The yoke carries a lever's push down to a bar that strips eight pipette tips. Coordinates: y forward from the row's middle, z up from the tip seats.

- Lever: a 2 mm pin at y = -4, z = 56.6, between cheeks 2.2 mm apart.
- Guides: slots 3.8 × 2.2 mm at y = ±57.2, z = 24 to 26.4; a round post's rear face at y = 60.2, z = 43.5; another's front face at y = -54.1, z = 65.
- Bar: pockets at y = ±57.2 from z = 16.3, with 1.8 mm cross screws at z = 18.8.
- Return springs: 4.5 mm bore, 5.4 mm outside, standing on z = 26.4 round the guide slots, 16.6 mm high at rest.
- Travel: 7.3 mm down, ended by a ledge at z = 46.2 behind y = -60.4.
- Room: air tubes reach z = 45.6 below; screw heads come down to 60.2 above the front half; behind, the lever's 6 mm roller, in the yoke's plane, comes down to 50.8 at y = -42 as the push ends.

Load is 47 N at the pin. Make 4,000 a year.

Everything the yoke touches lies in one plane, so a flat laser-cut plate does the whole job. Stainless 304, 2 mm thick, fits between the cheeks and through the guide slots.

The beam's lower edge is at z = 53.5. At full travel that is 46.2, still above the air tubes. Its top is at 59.9, for a gap of 0.3 mm under the screw heads; at 60.2 it would use all the remaining height and leave no gap. The depth of 6.4 mm, less the pin's slot, sees 47 N over 114 mm between the legs: about 1,340 N·mm, or 102 MPa. The full 6.7 mm would see 93 MPa, so the gap costs little.

The pin's slot is 3.6 mm long, because the pin swings on an arc while the yoke moves straight. The legs are 3.6 mm wide and pass inside the springs, which push up under shoulders at z = 43.

A mast rises in front of the rear post to z = 73.5, so guidance lasts through the stroke. The lever's push ends 0.1 mm short of the ledge, which a tail meets only if the bar is pulled further down. The two 1.9 mm screw holes are laser-cut with the outline, being about as wide as the plate is thick.

The part in OpenSCAD (millimetres):

```openscad
// Yoke, drawn flat: x runs forward from the row's middle, y up from the tip seats, and z through the plate's thickness.

$fn = 96;
eps = 0.01;

SOLE = 16;
BODY_SCREWS = [[64.2, 30], [-56.5, 65], [-19.5, 76], [1.3, 151], [-25.5, 172.5]];
BOSS = 4.8;
SMALL_SCREW = 1.8;
PLAY = 0.2;
DOWEL = 2;
LEG_Y = 57.2;
LEG_W = 3.6;
LEG_FOOT = SOLE + 0.3;
YOKE_T = 2;
PIN_Z = 18.8;
SHOULDER_Z = 43;
BEAM_LOW = 53.5;
BEAM_END = 57.5;
BEAM_TOP = 59.9;  // 0.3 below the lowest screw heads
MAST_TOP = 73.5;
YOKE_END = 60.1;
LEVER_PIN = [-4, 56.6];

// Two legs, a beam that is deepest under the lever's pin, a mast that the rear boss guides, and a tail that meets the stop.
module yoke_outline() {
    inner = LEG_Y - LEG_W / 2;
    outer = LEG_Y + LEG_W / 2;
    mast = BODY_SCREWS[1][0] + BOSS / 2 + 0.1;
    tail = -YOKE_END - 2;
    leg = [
        [inner - 2.5, BEAM_LOW], [inner - 0.9, BEAM_LOW - 1.6],
        [inner - 0.9, SHOULDER_Z], [inner, SHOULDER_Z],
        [inner, LEG_FOOT], [outer, LEG_FOOT],
        [outer, SHOULDER_Z], [YOKE_END, SHOULDER_Z]
    ];
    polygon(concat(
        leg,
        [
            [YOKE_END, BEAM_END], [25, BEAM_TOP], [-25, BEAM_TOP], [-38, BEAM_END],
            [mast + 3.4, BEAM_END], [mast + 3.4, MAST_TOP], [mast, MAST_TOP], [mast, BEAM_END],
            [tail, BEAM_END], [tail, BEAM_LOW], [-YOKE_END, BEAM_LOW]
        ],
        [for (i = [len(leg) - 1 : -1 : 0]) [-leg[i][0], leg[i][1]]]
    ));
}

module yoke_slot() {
    translate(LEVER_PIN + [-1.8, -DOWEL / 2])
        square([2 * 1.8, DOWEL + PLAY]);
}

module yoke() {
    difference() {
        linear_extrude(height = YOKE_T)
            yoke_outline();
        translate([0, 0, -eps])
            linear_extrude(height = YOKE_T + 2 * eps) {
                yoke_slot();
                for (y = [LEG_Y, -LEG_Y])
                    translate([y, PIN_Z])
                        circle(r = SMALL_SCREW / 2 + 0.05);
            }
    }
}

yoke();
```
